Beside the upper front of a crusher's rotor, the left wall is scoured by stone thrown off the bars and needs a shield that one fitter can change. Positions are y from the foot's front edge and z from its underside. Neighbouring shields leave free the field from y 564 to 853 and z 1027 to 1373, but the housing parts at y 850 and the rear half swings away, so the shield must not cross that line. The wall has 22 mm holes at (690, 1083) and (690, 1316). The bars turn about (850, 645) with a tip radius of 625 mm, and their ends pass 40 mm from the wall. 100 a year are wanted.

The bars sweep over the lower part of this field, so thickness and bolt heads are what matter. Plate of 450 HB, 30 mm thick, leaves 10 mm beside the bars, and the heads have to lie inside it.

The outline is a plain rectangle, y 570 to 847 and z 1033 to 1367. It stays 3 mm short of the parting line and 6 mm from its neighbours, enough for plasma-cut edges and a wall that isn't quite true. At about 21 kg one person can lift it.

Two bolts hold it. Their 38 mm seats go down to a cone 14 to 6 mm from the back, so the heads wear away with the plate and still grip when about 13 mm is left. A 9 mm hole in each seat, just above the bolt's own, takes the bolt's nib, because a worn head offers nothing to hold with a key.

The part in build123d (millimetres):

```python
"""Left front liner H, drawn flat: x is the crusher's y, y is its z, and z runs from the plate's back into the chamber."""

from math import atan2, cos, degrees, radians, sin, sqrt, tan
from build123d import *

WALL = 20
LINER = 30
LINER_GAP = 6
AXIS_Y, AXIS_Z = 850, 645
AXIS = (AXIS_Y, AXIS_Z)
CLEAR = {5: 5.5, 12: 13.5, 16: 18, 20: 22, 24: 26, 36: 37, 48: 52}
LINER_BOLT = 20
LINER_SEAT = 38
LINER_LAND = 6  # from a liner's back to the cone that the head bears on; it holds in full until 13 of the plate are left
NIB_HOLE = (9, 13)
LOWER_WALL_Y, KNEE_Z, KNEE_ANGLE = 105, 822, 45
MITRE = WALL * tan(radians(KNEE_ANGLE / 2))
LIP = (243, 962)
LIP_BAR = 70
FEED_UNDER = 27
FEED_TOP = FEED_UNDER + WALL
MOUTH, MOUTH_ANGLE = (-329, 1480), 58.5
MOUTH_T = 12
HEADER = (247, 2133)
HEADER_T = 15
SOFFIT_ANGLE = -7
SPLIT = [(AXIS_Y, 822), (AXIS_Y, 1697), (488, 2128), (582, 2412)]  # where hood and front housing meet
RING_IN = 93
BOLT_WAY = 48
ROTOR_LOCK_ANGLE = 125
ROTOR_LOCK_R = 360
FEED_LINER_T, SIDE_LINER_SILL, SIDE_LINER_DROP = 40, 130, 35  # the side liners start up the mouth, and end under the header
FRONT_TILES = [
    (0, 567, 2040, 2310, [(173, 2083), (424, 2072), (200, 2242)]),
    (-200, 237, 1710, 2040, [(118, 1998), (-32, 1768), (173, 1768)]),
    (237, 567, 1580, 2040, [(290, 1990), (385, 1990), (278, 1637), (492, 1637)]),
    (-300, 237, 1000, 1710, [(-80, 1648), (155, 1642), (-90, 1514), (152, 1265)]),
    (237, 567, 1060, 1580, [(290, 1515), (448, 1515), (290, 1126), (448, 1126)]),
    (567, AXIS_Y, 1697, 2040, [(597, 1885), (690, 1738)]),
    (567, AXIS_Y, 1370, 1697, [(690, 1645), (690, 1421)]),
    (567, AXIS_Y, 1030, 1370, [(690, 1316), (690, 1083)]),
    (567, AXIS_Y, AXIS_Z, 1030, [(800, 965), (702, 778)]),
    (160, 567, AXIS_Z, 1060, [(425, 980), (421, 730), (254, 730)]),
]
THIRD_AXLE = (1790, 530)
TUBE_D = 130
BOSS_WAY = TUBE_D + 30  # in a liner, round a boss and its weld


def step(point, angle, ahead, left=0.0):
    """The point so far ahead of another at an angle, and so far to the left."""
    c, s = cos(radians(angle)), sin(radians(angle))
    return (point[0] + ahead * c - left * s, point[1] + ahead * s + left * c)


def heading(a, b):
    return degrees(atan2(b[1] - a[1], b[0] - a[0]))


def beside(line, left):
    """A polyline moved to its left, with mitred corners."""
    ways = [heading(a, b) for a, b in zip(line, line[1:])]
    pairs = zip([ways[0], *ways], [*ways, ways[-1]])
    return [step(p, (a + b) / 2, 0, left / cos(radians(b - a) / 2)) for p, (a, b) in zip(line, pairs)]


def at_height(point, angle, z):
    return (point[0] + (z - point[1]) / tan(radians(angle)), z)


def at_depth(point, angle, y):
    return (y, point[1] + (y - point[0]) * tan(radians(angle)))


def box(u0, u1, v0, v1, radius=0):
    return [(u0, v0, radius), (u1, v0, radius), (u1, v1, radius), (u0, v1, radius)]


ROTOR_LOCK = step(AXIS, ROTOR_LOCK_ANGLE, ROTOR_LOCK_R)
MOUTH_BACK = step(MOUTH, MOUTH_ANGLE, 0, -MOUTH_T)
KNEE_IN = (LOWER_WALL_Y + WALL, KNEE_Z - MITRE)
LINER_CONE = LINER_LAND + (LINER_SEAT - CLEAR[LINER_BOLT]) / 2
SEAT_OUT = LIP_BAR / 2 + WALL
KNEE_L = (LIP[0] - LOWER_WALL_Y + LIP[1] - KNEE_Z) / sqrt(2) - SEAT_OUT


def outline(corners):
    """A face through corners (u, v) or (u, v, radius)."""
    points = [c[:2] for c in corners]
    if sum(a[0] * b[1] - b[0] * a[1] for a, b in zip(points, points[1:] + points[:1])) < 0:
        points.reverse()
    with BuildSketch() as face:
        Polygon(*points, align=None)
        for u, v, *radius in corners:
            if any(radius):
                fillet(face.vertices().sort_by_distance((u, v, 0))[0], radius[0])
    return face.sketch


def plate(shape, thickness, holes=(), windows=()):
    """A flat plate on z = 0, with round holes (u, v, d) and windows."""
    face = outline(shape) if isinstance(shape, list) else shape
    openings = [outline(w) for w in windows]
    with BuildPart() as piece:
        with BuildSketch():
            add(face)
            for opening in openings:
                add(opening, mode=Mode.SUBTRACT)
            for u, v, d in holes:
                with Locations((u, v)):
                    Circle(d / 2, mode=Mode.SUBTRACT)
        extrude(amount=thickness)
    return piece.part


def spun(profile):
    """A turned piece about z, from its half section (r, z)."""
    section = outline(profile)
    with BuildPart() as piece:
        with BuildSketch(Plane.XZ):
            add(section)
        revolve(axis=Axis.Z)
    return piece.part


def liner(shape, bolts, thickness=LINER):
    """A wear plate with its back on z = 0. The bolts' heads bear near the back, each with its nib toward +y."""
    blank, bore = plate(shape, thickness), CLEAR[LINER_BOLT] / 2
    seat = spun([(0, 0), (bore, 0), (bore, LINER_LAND), (LINER_SEAT / 2, LINER_CONE), (LINER_SEAT / 2, thickness), (0, thickness)])
    with BuildPart() as piece:
        add(blank)
        with Locations(*[(u, v + NIB_HOLE[1]) for u, v in bolts]):
            Hole(NIB_HOLE[0] / 2)
        with Locations(*bolts):
            add(seat, mode=Mode.SUBTRACT)
    return piece.part


SOFFIT = (HEADER[0] + HEADER_T, HEADER[1])


def side_liner(area, tile, windows=()):
    """The part of a wall's lined area that lies in a tile's box, for the left wall."""
    y0, y1, z0, z1, bolts = tile
    half = LINER_GAP / 2
    faces = [outline(shape) for shape in (area, box(y0 + half, y1 - half, z0 + half, z1 - half), *windows)]
    with BuildSketch() as face:
        add(faces[0])
        add(faces[1], mode=Mode.INTERSECT)
        for window in faces[2:]:
            add(window, mode=Mode.SUBTRACT)
        for at, d in ((AXIS, 2 * RING_IN + 4), (THIRD_AXLE, BOSS_WAY), (ROTOR_LOCK, BOLT_WAY)):
            with Locations(at):
                Circle(d / 2, mode=Mode.SUBTRACT)
    return liner(face.sketch, bolts)


k = 7

half = LINER_GAP / 2
low, first, second, _ = beside(SPLIT, half)
mouth = step(MOUTH_BACK, MOUTH_ANGLE, 0, -half)
over_feed = FEED_TOP + FEED_LINER_T + half
knee = step(KNEE_IN, KNEE_ANGLE, 0, -LINER - half)
soffit = step(SOFFIT, SOFFIT_ANGLE, 0, -LINER_GAP)
wall, header = KNEE_IN[0] + LINER + LINER_GAP + half, HEADER[0] - half
area = [(wall, AXIS_Z), (low[0], AXIS_Z), first, at_height(first, heading(first, second), HEADER[1] - SIDE_LINER_DROP),
        at_depth(soffit, SOFFIT_ANGLE, header), at_depth(mouth, MOUTH_ANGLE, header), step(mouth, MOUTH_ANGLE, SIDE_LINER_SILL),
        step(knee, KNEE_ANGLE, KNEE_L - MITRE + SEAT_OUT + over_feed), at_depth(knee, KNEE_ANGLE, wall)]

result = side_liner(area, FRONT_TILES[k])
```
